This part is the floor of a laboratory plasma cleaner's cabinet, 150 a year. Positions are mm from the middle of the front panel's outer face, y rearward.

Front and rear panels: outer faces at y 0 and 366.1. Each has a 20 mm flange under the base, with M4 clearance holes at x ±70/±150, 12 inside its face, and 20 mm side flanges at x ±176.1.
Feet, M5: x ±140, y 33/322. The machine may weigh 35 kg.
Chamber brackets, M4 from below: x −81/91, y 65/185. Each presses with 60 N.
Generator, M4 from below: x −45/55, y 65/245. It takes in air at its front, y 50.
Two air ducts stand over x −151 to −91 and 101 to 161, y 42 to 208. Each needs about 33 m³/h from below.
Earth studs, M4: (−134,260), (95,260), each with an 8 mm toothed washer on top that needs bare sheet. Cable clips, M4: (−116,260), (−68,309).

A 12 mm test finger mustn't enter.

The base has to carry the machine on four feet and let its cooling air in. I make it from 1.5 mm DC01, laser cut, folded and powder coated. On top, a 10 mm circle round each earth stud is masked, since the coat would insulate the washer.

- **Folds:** only the two sides are turned up, by 20 mm. Front and rear edges are screwed to the panels' flanges, which stiffen them. The side folds stop 1 mm short of the panels' own side flanges.
- **Threads:** 1.5 mm of sheet holds two turns of M4, so panels and feet get pressed-in nuts. Brackets and generator bring their own threads and need only 4.5 mm holes.
- **Air:** 18 slots of 52 × 6 mm under each duct open 55 cm², so 33 m³/h enters at about 1.7 m/s. Fourteen slots of 24 × 6 mm lie just before the generator. At 6 mm wide they stop the test finger.
- **Strength:** at the slots' inner ends 251 mm of sheet is left. The feet's line is 43 mm outside this section, so a bracket's 60 N gives 60 × 43 / 94 ≈ 27 MPa.

The part in FreeCAD (millimetres):

```python
"""Base."""

import math

import FreeCAD as App
import Part
from FreeCAD import Vector

CLEARANCE = {2.5: 2.9, 3: 3.4, 4: 4.5, 5: 5.5, 6: 6.6}
CLINCH = {3: (4.2, 6.3, 1.5), 4: (5.4, 7.9, 2), 5: (6.4, 8.7, 2)}  # hole, body, height
WIDTH = 356
DEPTH = 368
SHEET = 1.5  # every bend has an inside radius of one thickness
COVER_PLAY = 0.4
COVER_X, LIP_Y = WIDTH / 2 - SHEET, -SHEET - COVER_PLAY
INNER_X, REAR_Y = COVER_X - COVER_PLAY, DEPTH + LIP_Y
PANEL_FLANGE = 20
BASE_SCREW_X, BASE_SCREW_IN = (-150, -70, 70, 150), 12
FEET = [(x, y) for x in (-140, 140) for y in (33, 322)]
STUD_HOLE = 4
BASE_VENT_W = 6
VENT_PITCH = 9
BASE_VENTS = 14
BASE_VENT_L = 24
BASE_VENT_Y = 36
AXIS_X = 5
BRACKET_Y = 125
BRACKET_SCREW_X, BRACKET_SCREW_PITCH = 86, 120
BRACKET_SCREWS = [(s * BRACKET_SCREW_X, BRACKET_Y + t * BRACKET_SCREW_PITCH / 2) for s in (1, -1) for t in (-1, 1)]
INTAKES, INTAKE_L, INTAKE_X = 18, 52, 125
GENERATOR_Y = 155
GENERATOR_SCREWS = [(x, y) for x in (-50, 50) for y in (-90, 90)]
BASE_EARTH = (-134, 260)
BOND_EARTH = (95, 260)
CLIP_REACH = 11
BASE_CLIPS = [(-105, 260, 180), (-68, 298, 90)]  # x, y, turn: the generator's mains


def fold(side, outside, start, end, height, t=SHEET):
    """Bend and leg of a square flange on a sheet that lies from z = 0 to t. side: "+x", "-x", "+y" or "-y"; outside: where its
    outer face lies; it runs from start to end; height: over the outside, upward or, if negative, downward."""
    way = 1 if side[0] == "+" else -1
    rise = 1 if height > 0 else -1
    u, v = outside - 2 * t * way, 2 * t if height > 0 else -t
    tip = v + height - 2 * t * rise

    def point(a, z):
        return Vector(a, start, z) if side[1] == "x" else Vector(start, a, z)

    def bend(r):
        """Start, middle and end of the quarter circle from the sheet to the leg."""
        m = r * math.sqrt(0.5)
        return point(u, v - r * rise), point(u + m * way, v - m * rise), point(u + r * way, v)

    outer, inner = bend(2 * t), bend(t)
    outer_tip, inner_tip = point(outside, tip), point(outside - t * way, tip)
    profile = Part.Wire([
        Part.Arc(*outer).toShape(),
        Part.makeLine(outer[2], outer_tip),
        Part.makeLine(outer_tip, inner_tip),
        Part.makeLine(inner_tip, inner[2]),
        Part.Arc(*reversed(inner)).toShape(),
        Part.makeLine(inner[0], outer[0]),
    ])
    run = Vector(0, end - start, 0) if side[1] == "x" else Vector(end - start, 0, 0)
    return Part.Face(profile).extrude(run)


def hole(x, y, diameter):
    """Cutter for a round hole in the sheet."""
    return Part.makeCylinder(diameter / 2, SHEET, Vector(x, y, 0))


def slot(length, width):
    """Cutter for a slot in the sheet, along x and centred on the origin; length: overall."""
    r = width / 2
    a = length / 2 - r
    profile = Part.Wire([
        Part.makeLine(Vector(-a, -r, 0), Vector(a, -r, 0)),
        Part.Arc(Vector(a, -r, 0), Vector(a + r, 0, 0), Vector(a, r, 0)).toShape(),
        Part.makeLine(Vector(a, r, 0), Vector(-a, r, 0)),
        Part.Arc(Vector(-a, r, 0), Vector(-a - r, 0, 0), Vector(-a, -r, 0)).toShape(),
    ])
    return Part.Face(profile).extrude(Vector(0, 0, SHEET))


sheet_x, sheet_y = 2 * INNER_X - 4 * SHEET, REAR_Y - 7
base = Part.makeBox(sheet_x, sheet_y, SHEET, Vector(-sheet_x / 2, (REAR_Y - sheet_y) / 2, 0))
flanges = [
    fold(side, x, PANEL_FLANGE + 1, REAR_Y - PANEL_FLANGE - 1, PANEL_FLANGE)
    for side, x in (("-x", -INNER_X), ("+x", INNER_X))
]
base = base.multiFuse(flanges).removeSplitter()

cuts = [hole(x, y, CLINCH[4][0]) for x in BASE_SCREW_X for y in (BASE_SCREW_IN, REAR_Y - BASE_SCREW_IN)]
cuts += [hole(x, y, CLINCH[5][0]) for x, y in FEET]
cuts += [hole(AXIS_X + x, y, CLEARANCE[4]) for x, y in BRACKET_SCREWS]
cuts += [hole(AXIS_X + x, GENERATOR_Y + y, CLEARANCE[4]) for x, y in GENERATOR_SCREWS]
cuts += [hole(x, y, STUD_HOLE) for x, y in (BASE_EARTH, BOND_EARTH)]
for x, y, turn in BASE_CLIPS:
    angle = math.radians(turn)
    cuts.append(hole(x + CLIP_REACH * math.cos(angle), y + CLIP_REACH * math.sin(angle), STUD_HOLE))

# cooling air for the generator
vent = slot(BASE_VENT_L, BASE_VENT_W).rotated(Vector(0, 0, 0), Vector(0, 0, 1), 90)
for i in range(BASE_VENTS):
    cuts.append(vent.translated(Vector(AXIS_X + (i - (BASE_VENTS - 1) / 2) * VENT_PITCH, BASE_VENT_Y, 0)))

# cooling air for the chamber's heat sinks
intake = slot(INTAKE_L, BASE_VENT_W)
for x in (-INTAKE_X, INTAKE_X):
    for i in range(INTAKES):
        cuts.append(intake.translated(Vector(AXIS_X + x, BRACKET_Y + (i - (INTAKES - 1) / 2) * VENT_PITCH, 0)))

result = base.cut(cuts)
Part.show(result)
```
